We need the rear half of a tilting camera housing, 200 a year. It keeps rain off the camera and carries it.

Origin on the tilt axis (y); x is the line of sight, mm. A front half of the same ball, 55.5 in radius with a 1.8 wall, meets it at x 0. The housing turns between arms at y ±30 and under a plate 60 away.

Pivot flanges, 34 across and 2 thick, sit at y ±25.5, each with four 2.2 mm screws on a 13 radius at 45°. They bridge both halves. The left pivot is hollow and brings in the leads.

The camera is 40 wide; its 2 mm plate has its rear face at x −16 and screws at y ±12, z ±31.

A round door, 43.6 across and 2.2 thick, closes the back over a USB socket and comes off often. Its two M2.5 screws point at the ball's centre, 18° above and below the x axis.

Two stop screws per arm reach in to y ±26.7 at radius 44.6. They sweep from −99.5° to 9.5° about the axis, upwards from the line of sight.

Posts, seats and a lip inside a ball would need a mould with many slides, so at 200 a year I sinter it in nylon and paint it.

The shell keeps the 55.5 mm radius and 1.8 mm wall. Its flat sides lie at y ±29, 1 mm clear of the arms. Around the pivots the wall is 5 mm thick behind the flange seats, which gives the screws their hold. Four 6 mm posts run from the back wall to the camera's plate.

A lip reaches 2.5 mm into the front half with 0.25 mm of play; it centres the halves and blocks driven rain, but only along the curved wall between y ±22. Beyond that and down the flat sides the halves merely butt, with a 0.1 mm gap that would let rain in, so there the joint gets a 1 mm bead of neutral-cure silicone as the halves are closed. It is laid near the outer edge, and wiped clear of the flange seats and of the stop screws' track, whose floor the screws pass by only 0.3 mm. The pivot flanges hold the halves while it cures; to reach the camera again, the bead is slit and a new one laid. The door lies in a 44 mm recess round a 37 mm opening. Two bosses on its edge take M2.5 metal inserts, because that door is opened often.

A 6 mm wide groove in the left wall lets the leads pass the camera. On each side, a short arc 2.6 mm deep completes the stop screws' track.

The part in build123d (millimetres):

```python
"""Rear shell."""

import math
from functools import cache
from build123d import *

HIGH = (Align.CENTER, Align.CENTER, Align.MAX)
CUT = Mode.SUBTRACT
PLATE = 2
BOND = 0.05  # each half stops this far short of x 0, and silicone fills the gap beyond the lip; also the gap under the door


def spaced(first, last, count):
    return [first + (last - first) * k / (count - 1) for k in range(count)]


def circle_of(radius, count, z=0.0, first=0.0):
    return [Rot(0, 0, first + 360 * k / count) * Pos(radius, 0, z) for k in range(count)]


def corners(x, y, z=0.0):
    return [Pos(a * x, b * y, z) for a in (-1, 1) for b in (-1, 1)]


FLIP = Rot(180, 0, 0)
TO_LEFT, TO_NOSE = Rot(-90, 0, 0), Rot(0, 90, 0)  # turn z onto +y, onto +x
BALL_R = 55.5
BALL_WALL = 1.8
DRUM_HALF = 29
HOOD_ROWS, HOOD_SHIFT = [(47, 28.5), (60, 20)], (3.2, 0, 5.7)
WINDOW_X = 50.5
WINDOW_D = 36.6
CAMERA_X, CAMERA_SIZE = -14, (30, 40, 44)
CAMERA_POSTS = corners(31, 12)
DATA_DOOR_D, DATA_DOOR_T = 44, 2.2  # in the drum's back, over the camera's USB socket
DATA_DOOR_SCREWS = [Rot(0, angle - 90, 0) * Pos(0, 0, BALL_R - 0.05) for angle in (-18, 18)]
DATA_DOOR_INSERTS = [place * Pos(0, 0, -DATA_DOOR_T - 0.2) for place in DATA_DOOR_SCREWS]
TRUNNION_Y, TRUNNION_FLANGE_D, TRUNNION_BOLTS = 25.5, 34, circle_of(13, 4, 2, 45)
COVER_Y = 33.2
STOP_SCREWS, STOP_SWEEP = [Pos(x, 44, COVER_Y) for x in (-7.4, 7.4)], (-104, 14)


def band(first, second):
    """The face between two curves that run the same way."""
    ends = [Edge.make_line(first @ t, second @ t) for t in (1, 0) if (first @ t - second @ t).length > 1e-6]
    return Face(Wire([first, ends[0], second, *ends[1:]]))


def bore(places, diameter, depth, above=0.0, mode=CUT):
    """Holes, or bosses, down the z of each place."""
    with Locations(*[place * Pos(0, 0, above) for place in places]):
        Cylinder(diameter / 2, depth + above, align=HIGH, mode=mode)


def block(xs, ys, zs, place=Location(), mode=Mode.ADD):
    with Locations(place * Pos(sum(xs) / 2, sum(ys) / 2, sum(zs) / 2)):
        Box(*(abs(b - a) for a, b in (xs, ys, zs)), mode=mode)


def half_section(outside, inside=()):
    """The section of a round piece from its (diameter, z) outlines."""
    inside = inside or [(0, outside[0][1]), (0, outside[-1][1])]
    return Face(Wire.make_polygon([(d / 2, 0, z) for d, z in [*outside, *reversed(inside)]]))


def round_piece(*sections):
    with BuildPart() as part:
        for section in sections:
            revolve(section, Axis.Z)
    return part.part


SIDES = [TO_LEFT, Rot(0, 0, 180) * TO_LEFT]  # z out along the tilt axis, y down
CAMERA_BACK = Pos(CAMERA_X, 0, 0) * Rot(0, -90, 0)  # z out of the camera's back


def stop_groove():
    """The arc in which the arms' stop screws run; its ends are the tilt's hard stops."""
    radius = math.hypot(STOP_SCREWS[0].position.X, STOP_SCREWS[0].position.Y)
    with BuildSketch() as sketch:
        SlotArc(Edge.make_circle(radius, start_angle=STOP_SWEEP[0] + 2, end_angle=STOP_SWEEP[1] - 2), 3)
    return sketch.sketch


@cache
def drum():
    """The camera housing before it is split."""
    inner = DRUM_HALF - 3.6
    with BuildPart() as room:
        Sphere(BALL_R - BALL_WALL, rotation=(90, 0, 90))
        block((-60, 60), (-inner, inner), (-60, 60), mode=Mode.INTERSECT)
        bore([side * Pos(0, 0, DRUM_HALF) for side in SIDES], 40, DRUM_HALF - CAMERA_SIZE[1] / 2 - 0.5)
        block((WINDOW_X - 1.5, 60), (-30, 30), (-30, 30), mode=CUT)
    with BuildPart() as hood:
        add(TO_NOSE * round_piece(half_section([(2 * r, x) for x, r in HOOD_ROWS])))
        with Locations(HOOD_SHIFT):
            Sphere(BALL_R, mode=Mode.INTERSECT, rotation=(0, 0, 180))
    with BuildPart() as part:
        Sphere(BALL_R, rotation=(90, 0, 90))
        add(hood.part)
        block((-70, 70), (-DRUM_HALF, DRUM_HALF), (-70, 70), mode=Mode.INTERSECT)
        add(room.part, mode=CUT)
        bore([Pos(WINDOW_X, 0, 0) * TO_NOSE], WINDOW_D + 0.4, 0, 15)
        bore([Pos(WINDOW_X, 0, 0) * TO_NOSE], WINDOW_D - 4, 5)
        seats = [side * Pos(0, 0, TRUNNION_Y) for side in SIDES]
        bore(seats, TRUNNION_FLANGE_D + 0.3, 0, 5)
        bore(seats, 10, 8)
        bore([seat * place for seat in seats for place in TRUNNION_BOLTS], 1.7, 8)
        for side in (-1, 1):
            extrude(Plane.XZ.offset(side * DRUM_HALF) * stop_groove(), 2.6, both=True, mode=CUT)
    return part.part


def back_dome(outer, inner, diameter):
    """The part of a ball's wall, between two radii, that lies within a diameter about the drum's back."""
    sine = diameter / 2 / BALL_R
    ways = [Vector(-math.cos(angle), 0, math.sin(angle)) for angle in spaced(0, math.asin(sine), 3)]
    with BuildPart() as part:
        revolve(band(*(Edge.make_three_point_arc(*(way * radius for way in ways)) for radius in (outer, inner))), Axis.X)
    return part.part


seats = DATA_DOOR_INSERTS
posts = [CAMERA_BACK * Pos(0, 0, PLATE) * place * FLIP for place in CAMERA_POSTS]
with BuildPart() as fittings:
    bore(posts, 6, 34, mode=Mode.ADD)
    Sphere(BALL_R - 1, rotation=(90, 0, 0), mode=Mode.INTERSECT)
with BuildPart() as lip:
    Sphere(BALL_R - BALL_WALL - 0.25, rotation=(90, 0, 0))
    block((-3, 2.5), (-22, 22), (-60, 60), mode=Mode.INTERSECT)
    with BuildPart(mode=Mode.ADD):
        Sphere(BALL_R - 1, rotation=(90, 0, 0))
        block((-3, -BOND), (-22, 22), (-60, 60), mode=Mode.INTERSECT)
    Sphere(BALL_R - BALL_WALL - 1.5, rotation=(90, 0, 0), mode=CUT)
with BuildPart() as part:
    add(drum())
    block((-BOND, 70), (-70, 70), (-70, 70), mode=CUT)
    add([fittings.part, lip.part, back_dome(BALL_R - 1, BALL_R - DATA_DOOR_T - 1.4, DATA_DOOR_D + 4)])
    add(back_dome(BALL_R + 1, BALL_R - DATA_DOOR_T - BOND, DATA_DOOR_D), mode=CUT)
    bore([Pos(-BALL_R, 0, 0) * Rot(0, -90, 0)], DATA_DOOR_D - 7, 12, 1)
    bore(seats, 7, 4.6, mode=Mode.ADD)
    bore(seats, 6.4, 0, 1)
    bore(seats, 3.5, 4.2)
    bore(posts, 1.7, 8)
    block((-22, 0), (CAMERA_SIZE[1] / 2, TRUNNION_Y - 1.4), (-3, 3), mode=CUT)

result = part.part
```
